At the front end of a moving robot arm, five shaft bearings lie open in a flat bulkhead, 0.3 mm below its face, and need protection from dust and splashes. From the middle of that face, the bulkhead reaches ±56.4 mm sideways and ±70.2 mm in height, with M3 threads at ±42.5 and ±58 mm. The arm's side covers are 144 mm high, have their outer faces at ±57.9 mm and begin 5.4 mm behind the face; their cut ends must be hidden too. An operator may knock against this end, and 40 a year are wanted.

The cover must close a face and hide two edges beside it, so it is a sheet with two bent sides: 5052, 1.52 mm thick, laser cut, folded and powder coated. It lies flat on the bulkhead, which backs it against knocks and leaves the recessed bearings free to turn.

It is 119.8 mm wide outside, so its flanges have 0.5 mm a side to the side covers before paint. At 119 mm they would have only 0.1 mm, which is too little: the side covers lie on the bulkhead's sides and are painted inside and out, and with the coat inside the flange, three powder coats of 0.06 to 0.08 mm take 0.18 to 0.24 mm, before any error of the folds. The 0.5 mm leaves at least 0.26 mm a side once all is painted. The flanges are 7.5 mm deep overall and reach 6 mm behind the bulkhead's face, 0.6 mm past the point where the side covers begin.

The height is 144 mm, flush with the side covers. Top and bottom have no flanges, as the sheet already stands 1.8 mm beyond the bulkhead there. Four 3.4 mm holes near the corners take the M3 screws.

The part in CadQuery (millimetres):

```python
"""Front cover. y = 0 is its outer face, and the bulkhead's face lies at y = 1.52; x runs sideways and z up from the middle."""

import cadquery as cq

CLEAR = {2: 2.4, 2.5: 2.9, 3: 3.4, 4: 4.5, 5: 5.5, 6: 6.6}
COVER_W = 119.8  # leaves 0.5 a side to the side covers, for three coats of paint and the folds
ARM_H = 144
COVER_T = 1.52
FRONT_FLANGE = 7.5
FRONT_SCREWS = [(x, z) for x in (-42.5, 42.5) for z in (-58, 58)]


def folded(width, depth, thickness, length):
    """Sheet folded into a channel, bent at an inside radius of one thickness."""
    inside = (
        cq.Workplane("XY", origin=(0, thickness, 0))
        .box(width - 2 * thickness, depth - thickness, length, centered=(True, False, True))
        .edges("|Z and <Y")
        .fillet(thickness)
    )
    return (
        cq.Workplane("XY")
        .box(width, depth, length, centered=(True, False, True))
        .edges("|Z and <Y")
        .fillet(2 * thickness)
        .cut(inside)
    )


screw_holes = (
    cq.Workplane("XZ")
    .pushPoints(FRONT_SCREWS)
    .circle(CLEAR[3] / 2)
    .extrude(-COVER_T)
)
cover = folded(COVER_W, FRONT_FLANGE, COVER_T, ARM_H).cut(screw_holes)

result = cover
```
